Under a pool cleaner's body, between its outer bristles, two of these sweep the floor; 60,000 are needed a year. Each hangs from a plate whose underside is 22.5 mm above the pool floor. The plate has a slot 18 mm long and 3.7 mm wide, and its rear 6 mm is widened to 5.7 mm. A collar round the slot ends 9.5 mm above the underside. There is 17 mm of room to either side of the slot's centre line and 50 mm to front and rear. The brush must touch the floor softly enough for vinyl, lean to the rear by 12° like the bristles round it, and be fitted from below by hand, the right way round. It is shaken some 500 times a minute in chlorinated water.

Stapled bristles would need a backing and a fastening, while one moulding in TPU can be brush and clip together. It is a comb 88 mm long and 3.4 mm thick, with 17 fingers that just reach the floor. Each finger tapers from 2.4 mm to 1.4 mm, so it bends along its whole length and not just at its root, and all lean to the rear by 12°.

A flange 26 mm wide bears against the plate and keeps the comb from rocking sideways. Two prongs pass through the slot and catch on the collar with about 0.7 mm of overhang and 0.25 mm of play. The rear prong is 5.4 mm thick and fits only the widened end, so the comb cannot go in backwards.

The mould opens across the comb, with fingers and prongs lying in its parting, so the barbs need no slides.

CAD program (build123d, mm):

```python
"""Centre brush. A polyurethane comb whose fingers lean and give like the bristles round it; two unlike prongs clip it into the plate, whose underside is z = 0, one way round. y points to the rear."""

import math
from build123d import *

DRAFT = 0.75
SLOPE = math.tan(math.radians(DRAFT))
LATCH_PLAY = 0.25  # behind each barb
LEAN = 12
FLOOR_UNDER = 22.5
COMB_L = 88
COMB_T = 3.4
COMB_FLANGE = 26
COMB_SLOT = 18
COMB_FINGERS = 17
COMB_COLLAR = 32
COMB_KEY = 5.4  # the rear prong is so thick, and fits only the rear end of its slot


def drafted(rise):
    return abs(rise) * SLOPE


def profile(points, plane=Plane.XZ):
    """A closed outline; a point with four numbers is an arc through the first two to the last two."""
    with BuildSketch(plane) as outline:
        with BuildLine():
            here = points[0]
            for p in [*points[1:], points[0]]:
                if len(p) == 4:
                    ThreePointArc(here, p[:2], p[2:])
                elif math.dist(here, p) > 1e-6:
                    Line(here, p)
                here = p[-2:]
        make_face()
    return outline.sketch


flange, spine, finger, prong = 2.4, 5, 2.4, 3.4
pitch, drift = (COMB_L - 6) / COMB_FINGERS, (FLOOR_UNDER - spine) * math.tan(math.radians(LEAN))
catch, half = COMB_COLLAR - FLOOR_UNDER + LATCH_PLAY, COMB_SLOT / 2 - 0.1
with BuildPart() as comb:
    for x in (-COMB_FLANGE / 2, 0, COMB_FLANGE / 2):
        with BuildSketch(Plane.YZ.offset(x)):
            with Locations((0, -flange / 2)):
                Rectangle(COMB_L - 2 * drafted(x), flange - 2 * drafted(x))
    loft(ruled=True)
    with BuildSketch(Plane.YZ):
        with Locations((0, -(spine + 1) / 2)):
            Rectangle(COMB_L - 2, spine - 1)
        with Locations(*[(k * pitch - COMB_L / 2 + 3, 0) for k in range(COMB_FINGERS)]):
            Polygon((0, -spine), (drift + 0.5, -FLOOR_UNDER), (drift + finger - 0.5, -FLOOR_UNDER), (finger, -spine), align=None)
    extrude(amount=COMB_T / 2, both=True)
    barb = [(half - prong, -1), (half, -1), (half, catch), (half + 0.9, catch), (half - 0.8, catch + 3.6), (half - prong + 0.4, catch + 3.6)]
    for side, thick in ((-1, COMB_T), (1, COMB_KEY)):
        extrude(profile([(side * y, z) for y, z in barb], Plane.YZ), thick / 2, both=True)

result = comb.part
```
